Design the cover over a balance's weighing system. It keeps out draughts and lifts off for adjustment. A 3 W lamp and mains terminals lie below it.

Datum: x rearward, y left from the centre line, z up from the hood's lower edge.

- The base below has a plan of x −7 to 350 by 230 mm. The hood rests on a deck rim, 350 by 223 mm, whose top is at z 17.
- Contents reach z 151 near the middle.
- Front, centred at z 134: screen at y −45, counters at y 9, behind one pane of 130 × 32 × 1.5 mm centred on y 0.
- Knob stems of 11 mm: front at (y −78, z 29), (−78, 77) and (−35, 94); right side at x 250, z 71. The third has a 52 mm dial that needs a mark at its left. All four knobs pull off before the hood is lifted, and their shafts end inside its walls.
- Two M4 studs pull down at (157, ±92), from z 136.
- A 9 mm cord leaves at the rear, y 85, z 10.

2,000 a year.

A closed shell with this many openings is a moulding job. I use flame-retardant ABS because of the lamp and the mains terminals, with 3 mm walls and 1° of draft. Slides in the mould form the side openings.

The lower band drops 17 mm over the deck's rim with 0.5 mm to spare on each side, and a ledge inside rests on it. That overlap keeps draughts out.

The roof's edge is rounded at 24 mm, and the curve starts at z 132. The pane reaches z 150, so a raised centre 160 mm wide keeps the front wall upright behind it. The pane sits in a rebate 0.5 mm larger all round. The screen gets a 26 mm square opening and the counters one of 22 by 9 mm.

Holes of 14 mm leave the knob stems 1.5 mm free, so the hood never touches them. Two long bosses under the roof take threaded inserts for the studs. A small groove marks the dial's index.

CAD program (CadQuery, mm):

```python
"""Hood."""

import cadquery as cq
from math import cos, radians, sin, sqrt, tan

FRONT_X, REAR_X, WIDTH, CORNER, WALL, DRAFT = -7, 350, 230, 16, 3, 1
DEPTH, MIDDLE = REAR_X - FRONT_X, ((FRONT_X + REAR_X) / 2, 0, 0)
DECK_Z = 276
RIM_H = 19
HOOD_Z, HOOD_H, BAND_H, ROOF_R = 278, 156, 19, 24
BROW_W, BROW_L, BROW_H = 160, 210, 7
WINDOW_W, WINDOW_H, WINDOW_Z, WINDOW_X = 124, 26, 412, FRONT_X + 6.7
LATCH_X = 143
LATCH_Y = 92
HOOK_ARM = 14
STUD_TOP = 414
CORD_D, CORD_Y, CORD_Z = 9, 85, 288
KNOB_HOLE = 14
ZERO_X, ZERO_Y, ZERO_Z = 250, -112, 349
CAM_Y = -78
CAM_ZS = (307, 355)
MICROMETER_Y = -35
MICROMETER_Z = 372
DIAL_R = 26
PULLEY_TEETH = 20
BELT_PITCH = 2
BELT_LENGTHS = (336, 220)
BELT_SPANS = [(length - PULLEY_TEETH * BELT_PITCH) / 2 for length in BELT_LENGTHS]
COUNTER_YS = [CAM_Y + sqrt(span ** 2 - (WINDOW_Z - z) ** 2) for span, z in zip(BELT_SPANS, CAM_ZS)]
OPTIC_Y = -45
LEAN = tan(radians(DRAFT))


def rounded(width, height, corner):
    """A rectangle with rounded corners."""
    return cq.Sketch().rect(width, height).vertices().fillet(corner)


def polar(r, angle):
    return r * cos(radians(angle)), r * sin(radians(angle))


LATCHES = [(LATCH_X, -LATCH_Y), (LATCH_X, LATCH_Y)]
STUDS = [(x + HOOK_ARM, y) for x, y in LATCHES]


def setback(z):
    """How far the hood's wall stands in from its rim at this height."""
    return WALL + (z - BAND_H) * LEAN


def hood_body(inset):
    """The hood's outside or, a wall further in, its room."""
    ledge = DECK_Z + RIM_H - HOOD_Z
    eaves, r = HOOD_H - ROOF_R, ROOF_R - inset

    def level(z, step):
        plan = rounded(DEPTH - 2 * step, WIDTH - 2 * step, CORNER + 1 - inset - setback(z))
        return plan.moved(cq.Location((0, 0, z)))

    walls = (
        cq.Workplane("XY", origin=MIDDLE)
        .placeSketch(level(ledge, setback(ledge) + inset))
        .extrude(eaves - ledge, taper=DRAFT)
    )
    levels = [
        level(eaves + rise, setback(eaves + rise) + ROOF_R - run)
        for run, rise in (polar(r, a) for a in range(0, 91, 15))
    ]
    roof = cq.Workplane("XY", origin=MIDDLE).placeSketch(*levels).loft()

    # raised centre over the screen
    brow_x = FRONT_X + setback(100) + 0.5 + inset
    above = cq.Workplane(
        cq.Plane((0, 0, HOOD_H + BROW_H - inset), (BROW_L, 0, -BROW_H), (BROW_H, 0, BROW_L))
    ).box(600, 300, 50, centered=(True, True, False))
    brow = (
        cq.Workplane("XY", origin=(brow_x + (BROW_L + 20) / 2, 0, 100))
        .placeSketch(rounded(BROW_L + 20, BROW_W - 2 * inset, 6 - inset))
        .extrude(80, taper=DRAFT)
        .cut(above)
        .edges()
        .filter(lambda e: e.Center().z > 101)
        .fillet(3.5 - inset)
    )

    band = (
        cq.Workplane("XY", origin=MIDDLE)
        .placeSketch(rounded(DEPTH - 2 * inset, WIDTH - 2 * inset, CORNER - inset))
        .extrude(ledge if inset else BAND_H + 2, taper=DRAFT)
    )
    if not inset:
        band = band.faces(">Z").edges().chamfer(2.4)
    return walls.union(roof).union(brow).union(band)


boss_z = STUD_TOP - HOOD_Z
room = hood_body(WALL)
boss = (
    cq.Workplane("XZ")
    .polyline([(2.5, 0), (5, 0), (5.3, 22), (0, 22), (0, 16), (2.3, 16), (2.5, 8)])
    .close()
    .revolve()
)
for x, y in STUDS:  # bosses for the studs' inserts
    room = room.cut(boss.translate((x, y, boss_z)))
hood = hood_body(0).cut(room)

# windows of scale and counters, and knob holes
scale_window = (
    cq.Workplane("YZ", origin=(FRONT_X, OPTIC_Y, WINDOW_Z - HOOD_Z))
    .placeSketch(rounded(WINDOW_H, WINDOW_H, 3))
    .extrude(12)
)
counter_window = (
    cq.Workplane("YZ", origin=(FRONT_X, sum(COUNTER_YS) / 2, WINDOW_Z - HOOD_Z))
    .placeSketch(rounded(22, 9, 2))
    .extrude(12)
)
knob_holes = (
    cq.Workplane("YZ", origin=(FRONT_X, 0, 0))
    .pushPoints([(CAM_Y, z - HOOD_Z) for z in CAM_ZS] + [(MICROMETER_Y, MICROMETER_Z - HOOD_Z)])
    .circle(KNOB_HOLE / 2)
    .extrude(12)
)
hood = hood.cut(scale_window).cut(counter_window).cut(knob_holes)

# rebate for the pane
rebate = (
    cq.Workplane("YZ", origin=(WINDOW_X, 0, WINDOW_Z - HOOD_Z))
    .placeSketch(rounded(WINDOW_W + 7, WINDOW_H + 7, 1))
    .extrude(-5)
)
hood = hood.cut(rebate)

# index of the micrometer
index = cq.Workplane(
    "XY",
    origin=(FRONT_X + setback(MICROMETER_Z - HOOD_Z), MICROMETER_Y + DIAL_R + 4, MICROMETER_Z - HOOD_Z),
).box(0.8, 6, 0.6)
hood = hood.cut(index)

zero_hole = (
    cq.Workplane("XZ", origin=(ZERO_X, ZERO_Y, ZERO_Z - HOOD_Z))
    .circle(KNOB_HOLE / 2)
    .extrude(6, both=True)
)
hood = hood.cut(zero_hole)

# cord notch
notch = (
    cq.Workplane("YZ", origin=(REAR_X, CORD_Y, 0))
    .slot2D(2 * (CORD_Z - HOOD_Z) + CORD_D + 2, CORD_D + 2, 90)
    .extrude(-5)
)
hood = hood.cut(notch)

result = hood
```
